Design the foot of a 2.1 kg walking robot that at times stands on one leg. One part must serve left and right, turned half round; 2,000 a year.

Datum: the ankle's roll axis, which runs fore and aft; x outward, y from the servo's middle.
- Servo: a case 38 long in y, from x −10 to 30, 20 high about the axis. Its output faces forward on both feet, so it meets the part either way round. M2 threads in the lower half: output face (20, −7) and (7, −7.5); other face (13.5, −7.5) and (28, −7.5). A 13 mm boss surrounds the output. Two case screws have their heads sunk in the output face, at (−7.5, −7.5) and (27.5, −7.5).
- Ankle bracket: two arms, 20 wide, at 26.5 to 28 from the servo's middle on the output side and 24.5 to 26 on the other, with ends of 10 mm radius about the axis and a base 25 from it. It rolls 73° inward and 33° outward.
- The axis should lie as low as possible.
- The other foot limits the part to 30 mm inward.
- Classroom floors, frequent falls.

The bracket's arm ends set the height: 10 mm of radius, 1 mm of air and 1.5 mm of sheet put the axis 12.5 mm above the floor. The metal under the servo is cut free and folded up at front and back into two tabs that hold it, so it needs no separate mounts. This leaves an opening below the servo.

Both tabs carry the holes of both servo faces, which lets one part serve both feet. Their tops are notched round the boss.

The sole is 120 mm long, 45 outward and 25 inward. With all the weight on the toe edge, 40 mm ahead of the tab, the tab is weakest across its five holes, where 28.5 mm of width is left: 20.6 × 40 / (28.5 × 1.5² / 6) = 77 MPa, well within aluminium 5052.

Rims stiffen the long sides. They are only 8 mm high, so the bracket still passes by about 1 mm at 73° inward. Laser cutting and bending suit the number, but not for the tab holes: they begin only 0.7 mm above the bend, where 3 mm is usual, and bending would pull them oval. So the flat pattern for the laser goes without them, and they are drilled to 2.6 mm in a jig after bending, with a drill long enough to reach over the 40 mm of sole before each tab. The model below is the finished foot, with these holes in it.

The model, in FreeCAD:

```python
"""Sole. x runs outward; the two tabs that carry the servo are folded up out of its middle."""

import math

import FreeCAD as App
import Part
from FreeCAD import Vector

T = 1.5  # sheet of the sole
R = T
BEND = R + T
RELIEF = T
M2_PLAY = 2.6  # ISO 273 coarse, where a bend lies between the holes that must meet
FORK_PLAY = 0.2  # on each side of what slides between two bent walls, or with two bent walls between plates
CASE_NEAR = 10
CASE_FAR = 30
OUT_FACE, IDLE_FACE = 18, -20
CASE_HALF = (OUT_FACE - IDLE_FACE) / 2
FORK_OUT = CASE_HALF + FORK_PLAY


def pairs(*points):
    return [(x, side * y) for x, y in points for side in (-1, 1)]


OUT_HOLES = pairs((20, 7)) + [(27, 0)]
NEAR_HOLES = pairs((7, 7.5))
IDLE_HOLES = pairs((13.5, 7.5), (28, 7.5))
CASE_SCREWS = pairs((-7.5, 7.5), (27.5, 7.5))
BOSS_HOLE = 14
SOLE_L, SOLE_OUT, SOLE_IN, SOLE_Z = 120, 45, 25, -12.5
RIM_H, RIM_L, RIM_HOLES, SOLE_CLIP, SOLE_TAB_TOP = 8, 98, 70, 12, -4.5


def outline(plane, *corners):
    """Makes a polygonal face on the plane; a corner with a third number is rounded to that radius."""
    points = [Vector(c[0], c[1], 0) for c in corners]
    ends, arcs = [], []
    for i, c in enumerate(corners):
        p = points[i]
        if len(c) < 3:
            ends.append((p, p))
            continue
        radius = c[2]
        u = (points[i - 1] - p).normalize()
        v = (points[(i + 1) % len(points)] - p).normalize()
        half = u.getAngle(v) / 2
        reach = radius / math.tan(half)
        middle = p + (u + v).normalize() * (radius / math.sin(half) - radius)
        ends.append((p + u * reach, p + v * reach))
        arcs.append((i, Part.Arc(ends[i][0], middle, ends[i][1]).toShape()))
    arcs = dict(arcs)
    edges = []
    for i in range(len(corners)):
        edges.append(Part.LineSegment(ends[i - 1][1], ends[i][0]).toShape())
        if i in arcs:
            edges.append(arcs[i])
    face = Part.Face(Part.Wire(edges))
    return face.transformed(plane.toMatrix())


def mirrored(*half):
    """The corners of an outline that is symmetric about x = 0, from those of its right half."""
    return [*half, *[(-c[0], *c[1:]) for c in reversed(half) if c[0]]]


def holes(plane, d, points, way):
    """The drills for holes through a sheet that lies on the plane and is thickened the given way."""
    return [Part.makeCylinder(d / 2, T, plane.multVec(Vector(x, y, 0)), way) for x, y in points]


def bend(start, end, a, b, t=T):
    """Makes the bend whose axis runs from start to end, between two walls of thickness t whose outsides face a and b."""
    start, end, a, b = (Vector(*v) for v in (start, end, a, b))
    corners = [start + a * t, end + a * t, end + a * (2 * t), start + a * (2 * t)]
    strip = Part.Face(Part.makePolygon(corners + corners[:1]))
    return strip.revolve(start, a.cross(b), math.degrees(a.getAngle(b)))


def along(x):
    """The plane at x on which an outline has the coordinates y and z."""
    return App.Placement(Vector(x, 0, 0), App.Rotation(Vector(1, 1, 1), 120))


def across(y):
    """The plane at y on which an outline has the coordinates x and z."""
    return App.Placement(Vector(0, y, 0), App.Rotation(Vector(1, 0, 0), 90))


outer, inner, root, axis_z = SOLE_OUT - BEND, BEND - SOLE_IN, FORK_OUT + BEND, SOLE_Z + BEND
near, far = -CASE_NEAR - 0.5, CASE_FAR + 1
tab_holes = [p for p in OUT_HOLES + NEAR_HOLES + IDLE_HOLES + CASE_SCREWS[:2] if p[1] < 0]

end = [(outer, RIM_L / 2 + 1), (SOLE_OUT - SOLE_CLIP, SOLE_L / 2, 3), (SOLE_CLIP - SOLE_IN, SOLE_L / 2, 3), (inner, RIM_L / 2 + 1)]
floor = App.Placement(Vector(0, 0, SOLE_Z), App.Rotation())
sole = outline(floor, *end, *[(c[0], -c[1], *c[2:]) for c in reversed(end)]).extrude(Vector(0, 0, T))
sole = sole.cut(Part.makeBox(far - near + 2 * RELIEF, 2 * root, T, Vector(near - RELIEF, -root, SOLE_Z)))

walls = []
for s, x in ((1, outer), (-1, inner)):
    walls.append(bend((x, -RIM_L / 2, axis_z), (x, RIM_L / 2, axis_z), (0, 0, -1), (s, 0, 0)))
    plane = along(x + s * R)
    rim = outline(plane, *mirrored((RIM_L / 2, axis_z), (RIM_L / 2, SOLE_Z + RIM_H, 2))).extrude(Vector(s * T, 0, 0))
    walls.append(rim.cut(holes(plane, 1.5, mirrored((RIM_HOLES / 2, SOLE_Z + 5)), Vector(s, 0, 0))))
for s in (-1, 1):
    walls.append(bend((near, s * root, axis_z), (far, s * root, axis_z), (0, 0, -1), (0, -s, 0)))
    plane, way = across(s * FORK_OUT), Vector(0, s, 0)
    tab = outline(plane, (near, axis_z), (far, axis_z), (far, SOLE_TAB_TOP, 1.5), (near, SOLE_TAB_TOP, 1.5)).extrude(way * T)
    tab = tab.cut(holes(plane, BOSS_HOLE, [(0, 0)], way))
    tab = tab.cut(holes(plane, M2_PLAY, tab_holes, way))  # drilled after bending: the flat pattern goes without them
    walls.append(tab)

result = sole.multiFuse(walls).removeSplitter()
Part.show(result)
```
